We reach four screws inside the arm's wrist through a 15.0 mm hole in its aluminium housing. Once they are tight, that hole has to be closed against sand.

The housing's outer face is flat there. Its wall is 1.5 mm thick at the thinnest side of the hole and about 3.3 at the thickest. Inside, nothing stands within 6 mm of the outer face, but cables lie beyond. Outside there is free air.

No load acts on the closure apart from knocks and the shaking of the drive. It must come out again when the wrist is serviced, without drilling and without marking the housing's hole. Temperatures run from 0 to 40 °C. Two a year are enough.

A threaded cover would find only 1.5 mm of wall in places, so I press a plug in. It is turned from 7075, like metal in like metal, so its grip doesn't change with temperature.

The spigot is 15.05 mm across, 0.05 over the hole, and 2 mm long with a lead-in chamfer. It is hollow with a wall of about 1 mm, so it yields a little as it enters. Even if the spigot took up all the interference, the stress would be 0.05/15 x 71,000 = 237 MPa, well inside what 7075 bears elastically. It can therefore be pressed in again after service. At 2 mm deep it stays clear of the cables.

The head is 18 mm across and 1.4 mm high. Under its edge a step, 0.6 mm high, leaves a groove all round above the housing's face. A thin blade goes in there and levers the plug out, bearing on the flat face and not on the hole.

The part in CadQuery (millimetres):

```python
"""Head plug."""

import cadquery as cq

PLUG_TIGHT = 0.05
LEAD = 0.4  # lead-in chamfers
LID_THICK = 1.4
LID_SPIGOT = 2
LID_GROOVE = 0.6
HEAD_ACCESS = 15

d = HEAD_ACCESS + 3
seat = HEAD_ACCESS
tight = PLUG_TIGHT
wall = 1

step = max(d - 3, seat + 1.6)
bore_r = seat / 2 - wall
spigot_r = (seat + tight) / 2

result = (
    cq.Workplane("XZ")
    .moveTo(0, 0)
    .lineTo(bore_r, 0)
    .lineTo(bore_r, -LID_SPIGOT)
    .lineTo(spigot_r - LEAD, -LID_SPIGOT)
    .lineTo(spigot_r, -LID_SPIGOT + LEAD)
    .lineTo(spigot_r, 0)
    .lineTo(step / 2, 0)
    .lineTo(step / 2, LID_GROOVE)
    .lineTo(d / 2, LID_GROOVE)
    .lineTo(d / 2, LID_THICK - LEAD)
    .lineTo(d / 2 - LEAD, LID_THICK)
    .lineTo(0, LID_THICK)
    .close()
    .revolve(360, (0, 0, 0), (0, 1, 0))
)
```
